Two live charging strips in a vehicle's side need an insulating carrier.

Datum: the middle of its outer face.
- Strips: copper, 120 × 16 × 5 mm with 3 mm corners, lying lengthwise 20 mm above and below the middle. Their faces are flush with the carrier's.
- Each strip is held by two M5 screws, 37.5 mm to either side, that also lead the current to terminals behind. Brass sleeves of 8 mm, cut to length, surround them.
- A steel bracket behind has two M5 threads on the centreline, 50 mm to either side.
- It shows through a window 170 × 74 mm.
- 48 V, 15 A. Conductive dust settles on the face.
- A docking vehicle pushes the strips with up to 100 N.
- 200 a year.

The danger is dust that bridges the strips, so the insulator's surface matters as much as its bulk. I mill it from acetal plate, which takes up little water and cuts cleanly. 200 a year is too few for a mould.

- **Size:** 140 × 67 × 15 mm, which fits the window with room round it.
- **Pockets:** 5 mm deep and 0.4 mm larger than the strips. They hold each strip on all sides, so its screws don't take a sideways knock alone.
- **Groove:** 5 mm wide and 4 mm deep, along the middle. Away from the two fixing screws, it lengthens the path between the strips from 24 to 32 mm and breaks a film of dust.
- **Sleeve holes:** 8.2 mm, through the 10 mm left under a pocket. The sleeves take the clamping force, so the plastic can't creep and loosen a live joint.
- **Fixing:** counterbores 8 mm deep sink the M5 heads 3 mm below the face.

The part in CadQuery (millimetres):

```python
"""Charge block. The insulator, with a pocket for each strip and a creepage groove between them; z = 0 is its face."""

import cadquery as cq

SIDES = (-1, 1)  # left, right


def about(centres, points):
    """A hole pattern repeated about each centre."""
    return [(cx + x, cy + y) for cx, cy in centres for x, y in points]


CLEAR = {2.5: 2.9, 3: 3.4, 4: 4.5, 5: 5.5, 6: 6.6, 8: 9, 12: 13.5}
BLOCK = (140, 67, 15)
BLOCK_GROOVE = (5, 4)
BLOCK_CBORE = (15, 8)
BLOCK_HOLES = [(s * 50, 0) for s in SIDES]
STRIP = (120, 16, 5)
STRIP_R = 3
STRIP_V = (20, -20)
STRIP_HOLES = [(s * 37.5, 0) for s in SIDES]
TERMINAL_HOLES = about([(0, v) for v in STRIP_V], STRIP_HOLES)
SLEEVE_HOLE = 8.2


pockets = (
    cq.Workplane("XY")
    .pushPoints([(0, v) for v in STRIP_V])
    .rect(STRIP[0] + 0.4, STRIP[1] + 0.4)
    .extrude(-STRIP[2])
    .edges("|Z")
    .fillet(STRIP_R)
)
groove = cq.Workplane("XY").rect(BLOCK[0], BLOCK_GROOVE[0]).extrude(-BLOCK_GROOVE[1])

block = (
    cq.Workplane("XY")
    .rect(BLOCK[0], BLOCK[1])
    .extrude(-BLOCK[2])
    .cut(pockets)
    .cut(groove)
    .pushPoints(BLOCK_HOLES)
    .cboreHole(CLEAR[5], *BLOCK_CBORE)
    .pushPoints(TERMINAL_HOLES)
    .hole(SLEEVE_HOLE)
)

result = block
```
